- Holds a short strip brush that sweeps the outermost solar cells under a cleaning robot.
- Datum: an upright plate's face, the brush's centre line, and the glass.
- The brush's back is 10 mm wide and runs square away from the plate. Its top is 35 mm above the glass, with two M4 threads 22 and 42 mm from the plate.
- The plate can't be used straight above the brush. It offers two M4 threads, 63 and 75 mm to one side, 45 mm above the glass.
- As the bristles wear, the brush must go down by up to 12 mm and be clamped at any height, with a hand tool.
- Bristles push with roughly 10 N.
- Dust, rain and sun; 600 a year.

Brush and clamp screws lie in two planes at right angles, about 70 mm apart sideways. One folded bracket joins them: an upright wall on the plate, and a flat foot that reaches across to the brush.

The wall is 26 mm wide and has two upright slots, 16 x 4.5 mm. On 4 mm screws that gives the full 12 mm of travel. Two screws side by side hold the brush level once they are tight, but while they are loose the holder can tip: with the slots 12 mm apart and the brush 69 mm away, 1 mm of difference between the slots is about 6 mm at the brush. So the foot is set to the same height above the glass at both ends before the screws are tightened. The foot lies on the brush's back and takes its screws from above through 4.5 mm holes. From the fold it turns sideways as an arm that widens from 24 to 32 mm, enough for both screws.

I choose 2 mm steel for stiffness. Taken as a strip 20 mm wide and 70 long, the foot gives 10 x 70³ / (3 x 210,000 x 13.3) = 0.4 mm under the bristles, little against their own bend. Aluminium of that thickness would give three times as much.

It is laser-cut with one bend, and powder coating keeps off rust.

The model, in FreeCAD:

```python
"""Strip holder. Slides on a plate, on which its face x = 0 lies, and holds a strip brush under its foot."""

import FreeCAD as App
import Part
from FreeCAD import Vector

PLATE_R = 4
CLEAR = {3: 3.4, 4: 4.5, 5: 5.5, 6: 6.6}  # ISO 273 medium
BRUSH_WEAR = 12
STRIP_Z = 27
STRIP_BACK = 8
STRIP_SCREWS = (22, 42)
STRIP_TOP = STRIP_Z + STRIP_BACK
STRIP_CLAMPS, STRIP_CLAMP_Z = (-75, -63), 45  # the first from the strip
STRIP_HOLDER_T, STRIP_HOLDER_W, STRIP_HOLDER_EDGE, STRIP_HOLDER_ARM = 2, 26, 6, 20


def prism(points, direction):
    """The closed polygon through the points, extruded."""
    return Part.Face(Part.makePolygon(points + points[:1])).extrude(direction)


def round_bend(shape, point, r):
    """The shape with the edge whose middle is at the point rounded."""
    return shape.makeFillet(r, [e for e in shape.Edges if e.CenterOfMass.distanceToPoint(point) < 1e-3])


def upright_slot(y, z, length, width, depth):
    """Slot along z, centred on (y, z), from x = 0 to the depth."""
    r = width / 2
    low, high = z - length / 2 + r, z + length / 2 - r
    outline = Part.Wire([
        Part.LineSegment(Vector(0, y + r, low), Vector(0, y + r, high)).toShape(),
        Part.Arc(Vector(0, y + r, high), Vector(0, y, high + r), Vector(0, y - r, high)).toShape(),
        Part.LineSegment(Vector(0, y - r, high), Vector(0, y - r, low)).toShape(),
        Part.Arc(Vector(0, y - r, low), Vector(0, y, low - r), Vector(0, y + r, low)).toShape(),
    ])
    return Part.Face(outline).extrude(Vector(depth, 0, 0))


t, edge, middle = STRIP_HOLDER_T, STRIP_HOLDER_EDGE, sum(STRIP_CLAMPS) / 2
root, near, far = 2 * t + 1, middle - STRIP_HOLDER_W / 2, middle + STRIP_HOLDER_W / 2
inner, outer = STRIP_SCREWS[0] - edge, STRIP_SCREWS[1] + edge
corners = [(inner + STRIP_HOLDER_ARM, near), (outer, -edge), (outer, edge), (inner, edge), (inner, far)]

# Folded strip, with radius t inside the bend
top = STRIP_CLAMP_Z + BRUSH_WEAR + edge
section = [(0, top), (0, STRIP_TOP), (root, STRIP_TOP), (root, STRIP_TOP + t), (t, STRIP_TOP + t), (t, top)]
holder = prism([Vector(x, near, z) for x, z in section], Vector(0, STRIP_HOLDER_W, 0))
holder = round_bend(holder, Vector(0, middle, STRIP_TOP), 2 * t)
holder = round_bend(holder, Vector(t, middle, STRIP_TOP + t), t)

# Foot
outline = [(root, near)] + corners + [(root, far)]
foot = prism([Vector(x, y, STRIP_TOP) for x, y in outline], Vector(0, 0, t))
uprights = [e for e in foot.Edges
            if abs(e.CenterOfMass.z - STRIP_TOP - t / 2) < 1e-3 and e.CenterOfMass.x > root + 1]
foot = foot.makeFillet(PLATE_R, uprights)
holes = [Part.makeCylinder(CLEAR[4] / 2, t + 2, Vector(x, 0, STRIP_TOP - 1)) for x in STRIP_SCREWS]
foot = foot.cut(holes)
holder = holder.fuse(foot).removeSplitter()

# Clamp slots
slots = [upright_slot(y, STRIP_CLAMP_Z + BRUSH_WEAR / 2, BRUSH_WEAR + 4, CLEAR[4], t) for y in STRIP_CLAMPS]
holder = holder.cut(slots)

result = holder
Part.show(result)
```
